A holder on our laboratory dispenser has an upright through bore, 11.2 mm across and 15 mm long, for a small reagent tube. When no tube is in it, a loose plug should close the bore, so that drips from wiping do not fall through; it is put in and taken out by hand, and carries an M3 × 6 socket screw upright in the middle of its top. We need 300 a year, they meet 70 % ethanol, and a hand may press on one with 25 N.

This is a stem with a head. The stem is 11 mm across, 0.1 mm a side under the bore, so the plug goes in and out without force yet stands straight. It is 8 mm long, and a 0.8 mm chamfer on its end finds the hole.

The head is 13 mm across and 3 mm thick. It rests on a ring 0.9 mm wide round the bore, about 34 mm², so a push of 25 N gives 0.7 MPa, far below what acetal bears.

The M3 thread is 7 mm deep, enough for the 6 mm screw. It is blind: 3 mm of solid stem stays below the drilled hole, so nothing seeps through along the screw.

Everything is round about one axis, so the plug is turned from acetal bar, bored and tapped on the lathe. Acetal stands the ethanol and needs no finish.

The model, in OpenSCAD:

```openscad
// Insert plug.

$fn = 96;

PLUG_D = 11.2;
PLUG_H = 3;
PITCH = [[2, 0.4], [2.5, 0.45], [3, 0.5], [4, 0.7], [5, 0.8], [16, 1]];

head_r = 6.5;
shank_r = PLUG_D / 2 - 0.1;
shank_h = 8;
edge = 0.8;
eps = 0.01;

// A blind thread over its pilot hole.
module tapped(d, depth) {
    pitch = lookup(d, PITCH);
    translate([0, 0, -depth])
        cylinder(d = d, h = depth + eps);
    translate([0, 0, -depth - 2 * pitch])
        cylinder(d = d - pitch, h = 2 * pitch + eps);
}

difference() {
    rotate_extrude()
        polygon([
            [0, -shank_h],
            [shank_r - edge, -shank_h],
            [shank_r, -shank_h + edge],
            [shank_r, 0],
            [head_r, 0],
            [head_r, PLUG_H - edge],
            [head_r - edge, PLUG_H],
            [0, PLUG_H]
        ]);
    translate([0, 0, PLUG_H])
        tapped(3, 7);
}
```
